This is the left click button of a touchpad, one per product, 3,000 a year. It is pressed by a thumb, indoors, thousands of times.

Take the underside of the touchpad frame's floor as datum. The floor is 1.5 mm thick, with an opening of 28.5 × 9.1 mm, corners 1.5. The button goes in from below and must not come out at the top. The right button's opening is 32.2 mm away, centre to centre.

Beneath the middle of the opening sits a small push switch on a board whose top is 7.9 mm under the datum. The switch is 5.0 mm tall when free, has 1.3 mm of travel and needs 2 N. The button must not rattle at rest, and must still stand proud of the floor when fully pressed. The thumb comes from the front left.

The job is to pass a thumb's push to a switch, stay captive and not rattle. I mould it in ABS as a hollow cap on a flange.

The cap is 28 × 8.6, a quarter millimetre clear of the opening all round. The flange is 29.6 × 10.6 × 1.2; it stops against the floor's underside and still leaves 2.6 mm to the neighbour's flange.

A post reaches 3.2 mm below the datum. The free switch reaches to 2.9, so it is always pressed in by 0.3 mm and holds the flange against its stop. That leaves 1.0 mm of stroke. The cap's height follows: 1.5 of floor, 1.0 of stroke and 2.0 still proud when pressed straight down, 4.5 in all.

The 2.0 is for a push away from the post. A thumb on the front left corner tips the cap about the flange's right end, 14.8 mm from the post. The corner lies 13.3 mm out on the other side, so it goes down 1.0 × 28.1 / 14.8 = 1.9 mm. The scoop leaves it 2.2 proud at rest, so it stays 0.3 proud when pressed. A cap of 3.5 would leave it only 1.2 proud at rest, and it would end 0.7 mm below the floor. I ask the right button's designer for the same 4.5, so that the two match.

The side walls are 1.1 mm with 1° of draft. The roof is 1.9 mm, because a shallow thumb scoop cuts 0.8 into it at the front left corner and must leave about a millimetre there.

The model, in CadQuery:

```python
"""Left button."""

import cadquery as cq

MEDIUM = 1.2
PCB = 1.6
PAN_Z = 0.8
FLOOR = PAN_Z + MEDIUM
DIMPLE_H = 3
BOARD_Z = FLOOR + DIMPLE_H
BOARD_TOP = BOARD_Z + PCB
TOUCH_FLOOR = 16
TOUCH_WALL = 1.5
CLICK = (28, 8.6)
CLICK_X = 16.1
BUTTON_FLANGE, TACT_H, TACT_TRAVEL = 1.2, 4.7, 1  # a switch as fitted: pressed in by 0.3 of its 1.3
LEFT = (-1, 0, 0)
FRONT = (0, -1, 0)


def slab(z, size, radius, amount, taper=0):
    """A rectangle with round corners, extruded from height z."""
    outline = cq.Sketch().rect(*size).vertices().fillet(radius)
    return cq.Workplane("XY", origin=(0, 0, z)).placeSketch(outline).extrude(amount, taper=taper)


def button(size, height, top, post):
    """A hollow cap on a flange (z = 0 is the flange's stop face), with a post down to its switch."""
    w, d = size
    cap = slab(0, size, 1.25, height, taper=1)
    flange = slab(0, (w + 1.6, d + 2), 1, -BUTTON_FLANGE)
    hollow = slab(-BUTTON_FLANGE, (w - 2.2, d - 2.2), 0.4, height + BUTTON_FLANGE - top, taper=1)
    stem = cq.Solid.makeCone(0.85, 0.95, post + height - top, pnt=cq.Vector(0, 0, -post))
    return cap.union(flange).cut(hollow).union(cq.Workplane(obj=stem))


hand = -1

height = TOUCH_WALL + TACT_TRAVEL + 2  # a thumb on the scooped corner tips the cap and sinks that corner by 1.9
click = button(CLICK, height, 1.9, TOUCH_FLOOR - TOUCH_WALL - BOARD_TOP - TACT_H)
scoop = (  # thumb scoop
    cq.Workplane(cq.Plane(origin=(-hand * CLICK_X, 58, height), xDir=FRONT, normal=LEFT))
    .polyline([(62, 0), (72, -1.2), (72, 0)])
    .close()
    .revolve(360, (0, 0, 0), (0, 1, 0))
)

result = click.cut(scoop)
```
